On top of a home robot's column, this piece carries the turning neck and the servo that drives it. With the neck's axis as origin and y to the back, a 20 × 40 mm column ends under it with M5 threads at (±10, 38), its front face at y 28; below hangs a 50 mm bearing housing with four M3 threads on a 43.6 mm circle at 45°, two 2.5 mm dowels at (±21.8, 0) and a 37 mm bearing to be held in, from which a 28 mm spindle rises through this piece. The servo also hangs below, its 20 mm horn at (48, 0) and M2 threads at (38 and 58, −11 and −31), since its gear must mesh at 48 mm; above, a cup stands on M3 screws at (−52, 0) and (26, ±45). Neck and head weigh 1.4 kg, 50 mm ahead of the axis, and take a 15 N push 295 mm up; 1,500 a year.

Every neighbour bolts to one level, so the deck is a flat blank of 3.04 mm DC01 steel, laser-cut and zinc plated. The cup's screws hold in tapped M3 holes.

The gears' distance is the exacting part. The dowel next to the servo gets a close 2.52 mm hole and the servo's screws close 2.1 mm holes, all made in one jig. The second dowel only stops the housing from turning, so it sits in a 3.5 × 2.75 mm slot that lets the dowels' spacing vary.

The centre hole is 34 mm: small enough to hold in the 37 mm bearing, large enough for the 28 mm spindle.

Load peaks at the column's front edge. Counting only the 40 mm that lie on the column, 15 × 295 + 13.7 × 78 = 5,500 N mm on 62 mm³ gives 89 MPa, which this steel bears without yielding.

CAD program (OpenSCAD, mm):

```openscad
// Neck deck.

$fn = 96;

SIDES = [1, -1];
PAN_Y = 24;
CLEAR_3 = 3.4;
CLEAR_5 = 5.5;
DOWEL_FIT = 2.52;
CUP_LEG_R = 52;
SHEET = 3.04;
SPINE_Y = 62;
SPINE_D = 20;
PAN_BEARING = [25, 37, 7, 28.8];
HOUSING_PCD = 43.6;
DOWEL_SLOT = [3.5, 2.75];  // the housing's dowel next to the servo sets the gears' centres; the other only clocks the deck, in a slot that points to the first
GEAR_MODULE = 1;
GEAR_TEETH = 48;
GEAR_CENTRES = GEAR_MODULE * GEAR_TEETH;
HORN_HOLE = 21.5;
SERVO_FIT = 2.1;
SERVO_HOLES = [for (x = [-11, -31], s = SIDES) [x, s * 10]];
CORNER_R = 6;

function circle_of(d, count, start = 0) =
    [for (k = [0 : count - 1]) let (a = start + k * 360 / count) d / 2 * [cos(a), sin(a)]];

// Round holes, as a 2D cutter.
module holes(places, d) {
    for (p = places)
        translate(p) circle(d = d);
}

module slot(length, width) {
    hull()
        for (s = SIDES)
            translate([s * (length - width) / 2, 0]) circle(d = width);
}

// Rounds the outer and the inner corners.
module rounded(r) {
    offset(r = r) offset(r = -2 * r) offset(delta = r) children();
}

// The horn's way and the case's screw holes, with the case toward -y.
module servo_cutout(screw_hole) {
    holes([[0, 0]], HORN_HOLE);
    holes([for (p = SERVO_HOLES) [p[1], p[0]]], screw_hole);
}

// About the pan axis.
module neck_deck_blank() {
    difference() {
        rounded(CORNER_R)
            polygon([[-60, -12], [-12, -34], [18, -52], [36, -52], [64, -38],
                     [64, 16], [32, 53], [-20, 50], [-60, 12]]);
        holes([[0, 0]], PAN_BEARING[1] - 3);
        holes(circle_of(HOUSING_PCD, 4, 45), CLEAR_3);
        holes([[HOUSING_PCD / 2, 0]], DOWEL_FIT);
        translate([-HOUSING_PCD / 2, 0]) slot(DOWEL_SLOT[0], DOWEL_SLOT[1]);
        holes([for (s = SIDES) [s * SPINE_D / 2, SPINE_Y - PAN_Y]], CLEAR_5);
        holes(circle_of(2 * CUP_LEG_R, 3, 60), 3);
        translate([GEAR_CENTRES, 0]) servo_cutout(SERVO_FIT);
    }
}

linear_extrude(height = SHEET) neck_deck_blank();
```
